A pair of thinning scissors turns on this one piece. It must hold two blades together for 300,000 cuts, and assembly workers can't adjust the joint.

Datum: the plane where the blades touch, z = 0, on the pivot axis.

- Rear blade: z = −1.8 to 0, hole 3.0 mm. It must be held tight.
- Front blade: z = 0 to 1.8, hole 4.0 mm. It must turn freely with 0.02 to 0.10 mm of play on the diameter.
- A nylon washer, 4.1 mm bore, 6.5 mm outside and 0.25 mm thick, lies on the front blade and needs support over its whole face.
- End play of the front blade and washer: about 0.02 mm.
- Load: 795 N of shear at z = 0 at worst, and about 25 N of steady pull along the axis.
- The grips' faces are at z = ±3.5; nothing may stand above them.
- Sap and water; 60,000 a year.

One blade must be tight and the other free, so the pin is stepped. A 3.95 mm shoulder carries the front blade with 0.05 mm of play. Its end seats on the rear blade round the 3 mm hole, on a ledge about 0.47 mm wide. The 3 mm tail is spread behind to 4.5 mm and clamps that blade alone.

The shoulder's length, 2.07 mm, is blade plus washer plus 0.02 mm, so spreading the tail can't lock the joint. It is ground to that length.

Stainless 304 resists sap and can be cold headed and then spread. The tail takes 795 N / 7.07 mm² = 112 MPa in shear, just under the 125 MPa or so at which annealed 304 yields. Bending adds to that, and needs a test. The 6.8 mm head covers the washer and rises to z = 3.27. The spread tail ends at −2.7, so both stay below the grips' faces.

CAD program (FreeCAD, mm):

```python
"""Rivet."""

import FreeCAD as App
import Part
from FreeCAD import Vector

STRIP = 1.9
FACE_STOCK = 0.1
BLADE_T = STRIP - FACE_STOCK
PIVOT_HOLE, TAIL_HOLE = 4, 3  # the front blade's is ground, the rear blade's stays as punched
HEAD_D, HEAD_FLAT, HEAD_R = 6.8, 5, 0.6
WASHER_T = 0.25
SHOULDER_D = PIVOT_HOLE - 0.05  # the front blade turns on it
END_PLAY = 0.02  # the steady pull along the axis takes it up
SHOULDER_L = BLADE_T + WASHER_T + END_PLAY
HEAD_H, RIM_H = 1.2, 0.6
SET_D, SET_H, SET_R = 4.5, 0.9, 0.6  # the spread tail
CROWN = [(HEAD_D / 2, SHOULDER_L + RIM_H), (HEAD_FLAT / 2, SHOULDER_L + HEAD_H), (0, SHOULDER_L + HEAD_H)]


def edges_at(shape, z):
    """The edges that lie at height z."""
    return [e for e in shape.Edges if all(abs(v.Z - z) < 1e-5 for v in e.Vertexes)]


def rivet_with(tail):
    """The rivet's head and shoulder, over a tail given from the axis outward and up to the shoulder's seat at z = 0."""
    profile = [*tail, (SHOULDER_D / 2, 0), (SHOULDER_D / 2, SHOULDER_L), (HEAD_D / 2, SHOULDER_L), *CROWN]
    points = [Vector(x, 0, z) for x, z in profile]
    face = Part.Face(Part.makePolygon(points + points[:1]))
    body = face.revolve(Vector(0, 0, 0), Vector(0, 0, 1), 360)
    return body.makeFillet(HEAD_R, edges_at(body, SHOULDER_L + RIM_H))


end = -BLADE_T - SET_H

rivet = rivet_with([(0, end), (SET_D / 2, end), (SET_D / 2, -BLADE_T),
                    (TAIL_HOLE / 2, -BLADE_T), (TAIL_HOLE / 2, 0)])
result = rivet.makeFillet(SET_R, edges_at(rivet, end))
Part.show(result)
```
